- Job: keeps a small wheel of a wooden model train clear of the frame and takes the axle's end thrust.
- Axle: a 2.2 x 3.0 mm tenon beyond a shoulder 0.25 mm outside the frame. The wheel begins 1.5 mm beyond the shoulder. The spacer turns with the axle.
- Frame: a round bearing hole of 4.54 mm; at four of the twelve places, an upright slot 4.54 mm wide and 5.04 mm high. In the round hole the axle, 3.0 mm square there, can sit 0.21 mm off centre when it rests on a flat's two corners.
- Decorative cuts beside the round holes, and only there, begin 3.6 mm from the hole's centre. The spacer must not ride over them.
- Load: sideways pushes of about 1 N, slow turning, dry indoor air.
- Fitted by hand, without glue.
- 600,000 a year, twelve a train.

The tenon leaves exactly 1.5 mm between shoulder and wheel, so the spacer is one thickness of 1.5 mm plywood, laser-cut.

Its slot is 2.12 x 3.0 mm. The 0.08 mm of squeeze on the 2.2 mm side holds it on the tenon and makes it turn with the axle.

The diameter has a limit on both sides. It must cover the 4.54 mm bearing hole, and with 0.21 mm of play it must stay inside the cuts that begin at 3.6 mm. A 6 mm disc reaches 3.21 mm at worst and overlaps the round hole by about 0.5 mm at the least. A 7 mm disc would reach 3.71 mm and run over the cuts. Over the upright slots it bears mainly on the two sides.

At the slot's corners 1.16 mm of wood remains, enough for pressing on by hand.

The model, in CadQuery:

```python
"""Spacer."""

import cadquery as cq

T = 1.5  # set to each batch's measured thickness
GRIP = 0.08  # a slot is this much shorter than its tab; a test cut in each batch sets the kerf for it
AXLE_TENON = 2.2
SPACER_D = 6

result = (
    cq.Workplane("XY")
    .circle(SPACER_D / 2)
    .rect(AXLE_TENON - GRIP, 2 * T)
    .extrude(T)
)
```
